- The robot's tool face, and the housing of its tool electronics.
- Datum: the wrist's output flange face. It is 80.9 mm across, with six M4 threads on a 73.5 mm circle, 5 mm deep, and a 3 mm dowel at 15°.
- Tool face: 55 mm from the datum, to ISO 9409-1-50-4-M6, with a 31.5 mm recess and a 63 mm pilot.
- Inside: a round board of 63 mm, 7 mm from the datum, with plugs and leads beyond it.
- Two M8 × 1 panel sockets on opposite sides, 35 mm from the datum, with 9 mm of thread and flat seats.
- A light ring of 85 mm bore sits on a shoulder 3 mm from the datum. Six arms, 8 mm wide, 2.8 mm thick and 60° apart, run inward from it.
- Loads: 100 N payload, up to 50 N·m bending.
- IP54 against coolant.
- 1,000 a year.

Everything here is round about one axis, so it is turned from 6061-T6 bar and then milled and drilled. The outside is 90 mm. A 66 mm room, 42 mm deep, takes the board and its leads.

The floor behind the tool face is 13 mm thick at the M6 holes. These are blind and leave 1.5 mm, so coolant cannot enter through an empty thread.

Six M4 × 50 screws run the whole length of the wall from the front and pull the flange onto the wrist. Their heads sit in counterbores 6.5 mm deep. Bending of 50 N·m loads the worst one with 4 × 50 / (6 × 0.0735) = 450 N, far below its preload.

Flats 42.5 mm from the axis give the sockets a square seat, and the 9.5 mm wall there takes their full thread. At the rear, an 84.7 mm collar centres the light ring and fits over the output flange. Six slots, 8.6 mm wide, let the ring's arms in.

CAD program (FreeCAD, mm):

```python
"""Tool flange. The datum, the wrist's output flange face, lies at z = -5; the tool face lies at z = -60 and looks along -z."""

import math
import FreeCAD as App
import Part
from FreeCAD import Vector

DOWEL_PRESS = 0.02
LEAD_IN = 0.4
PITCH = {2.5: 0.45, 3: 0.5, 4: 0.7, 5: 0.8, 6: 1, 8: 1}  # M8 is the fine thread of the panel sockets
TAP_DRILL = {2.5: 2.05, 3: 2.5, 4: 3.3, 5: 4.2, 6: 5, 8: 7}
CLEAR = {2.5: 2.9, 3: 3.4, 4: 4.5, 5: 5.5, 6: 6.6, 8: 9}
HEAD = {2.5: 4.5, 3: 5.5, 4: 7, 5: 8.5, 6: 10, 8: 13}  # ISO 4762
BRIM_T = 5
TOOL_Z = -60
TOOL_D, TOOL_FLAT, TOOL_FLAT_Z, TOOL_SOCKET_Z = 90, 42.5, -28, -40
TOOL_ROOM_D, TOOL_FLOOR_Z, TOOL_BRIM_D, TOOL_CIRCLE, TOOL_SCREW_L = 66, -47, 81, 73.5, 50
ISO_PILOT, ISO_RECESS, ISO_CIRCLE, ISO_PIN = 63, 31.5, 50, 6  # ISO 9409-1-50-4-M6
LIGHT_BORE = 85
LIGHT_Z = -8
GUIDE_W = 8
GUIDE_ANGLES = range(0, 360, 60)
X, Y, Z = Vector(1, 0, 0), Vector(0, 1, 0), Vector(0, 0, 1)
FLIP = App.Placement(Vector(), App.Rotation(X, 180))


def polar(radius, angle, z=0):
    return Vector(radius * math.cos(math.radians(angle)), radius * math.sin(math.radians(angle)), z)


def around(circle, angles, z):
    """Places on a bolt circle. A count in place of the angles spaces them evenly, half a step off x."""
    if isinstance(angles, int):
        angles = [(k + 0.5) * 360 / angles for k in range(angles)]
    return [App.Placement(polar(circle / 2, angle, z), App.Rotation()) for angle in angles]


def spun(points):
    """The solid that a closed profile of (radius, z) points sweeps about the z axis."""
    corners = [Vector(r, 0, z) for r, z in points]
    return Part.Face(Part.makePolygon(corners + corners[:1])).revolve(Vector(), Z, 360)


def stepped(start, steps, side):
    """(radius, z) along turned steps (diameter, end), outside (1) or inside (-1), with a lead-in on every proud corner."""
    points = []
    for k, (d, end) in enumerate(steps):
        for z, toward, neighbour in ((start, 1, k - 1), (end, -1, k + 1)):
            rise = side * (d - steps[neighbour][0]) / 2 if 0 <= neighbour < len(steps) else 1
            if rise > 1.5 * LEAD_IN and end - start > 0.9:
                points += [(d / 2 - side * LEAD_IN, z), (d / 2, z + toward * LEAD_IN)][::toward]
            else:
                points.append((d / 2, z))
        start = end
    return points


def drilled(places, side, above=1):
    """What the holes take away. Each runs down -z of its place; side is its wall from the mouth to the axis."""
    hole = spun([(0, above), (side[0][0], above), *side])
    return [hole.transformed(place.toMatrix()) for place in places]


def clearance(size, places, depth, sunk):
    wide, r = (HEAD[size] + 0.5) / 2, CLEAR[size] / 2
    return drilled(places, [(wide, -sunk), (r, -sunk), (r, -depth), (0, -depth)])


def tapped(size, places, thread, blind=True):
    mouth, r = size / 2, TAP_DRILL[size] / 2
    if not blind:
        return drilled(places, [(mouth, -thread), (0, -thread)])
    depth = thread + 2 * PITCH[size]
    return drilled(places, [(mouth, -thread), (r, -thread), (r, -depth), (0, -depth - 0.6 * r)])


def reamed(d, places, depth):
    r = d / 2
    return drilled(places, [(r, -depth - 1), (0, -depth - 1 - 0.6 * r)])


def flipped(places):
    return [place * FLIP for place in places]


TOOL_SOCKETS = [App.Placement(Vector(), App.Rotation(Z, angle)) * App.Placement(Vector(TOOL_FLAT, 0, TOOL_SOCKET_Z), App.Rotation(Y, 90))
                for angle in (0, 180)]

front, seat = TOOL_Z + 3, -BRIM_T
screws = clearance(4, flipped(around(TOOL_CIRCLE, 6, front)), seat - front, sunk=-front - TOOL_SCREW_L - 0.5)
iso = tapped(6, flipped(around(ISO_CIRCLE, 4, TOOL_Z)), 8) + reamed(ISO_PIN, flipped(around(ISO_CIRCLE, [90], TOOL_Z)), 6)
dowel = reamed(3 - DOWEL_PRESS, around(TOOL_CIRCLE, [15], seat), 6)
sockets = tapped(8, TOOL_SOCKETS, 11, blind=False)

outer = stepped(TOOL_Z, [(ISO_PILOT, front), (TOOL_D, LIGHT_Z), (LIGHT_BORE - 0.3, seat + 2)], 1)
inner = stepped(TOOL_Z, [(ISO_RECESS, TOOL_Z + 6), (0, TOOL_FLOOR_Z), (TOOL_ROOM_D, seat), (TOOL_BRIM_D, seat + 2)], -1)
inner = [(r, z) for r, z in inner if r > 1]
flange = spun(outer + inner[:2:-1] + [(0, TOOL_FLOOR_Z), (0, TOOL_Z + 6)] + inner[2::-1])

guide = Part.makeBox(20, GUIDE_W + 0.6, 10, Vector(TOOL_CIRCLE / 2 - 10, -(GUIDE_W + 0.6) / 2, LIGHT_Z))
guides = [guide.rotated(Vector(), Z, angle) for angle in GUIDE_ANGLES]
flat = Part.makeBox(10, 40, TOOL_FLAT_Z - TOOL_Z, Vector(TOOL_FLAT, -20, TOOL_Z))
flats = [flat.rotated(Vector(), Z, angle) for angle in (0, 180)]

for cutter in guides + flats + screws + iso + dowel + sockets:
    flange = flange.cut(cutter)

result = flange.removeSplitter()
Part.show(result)
```
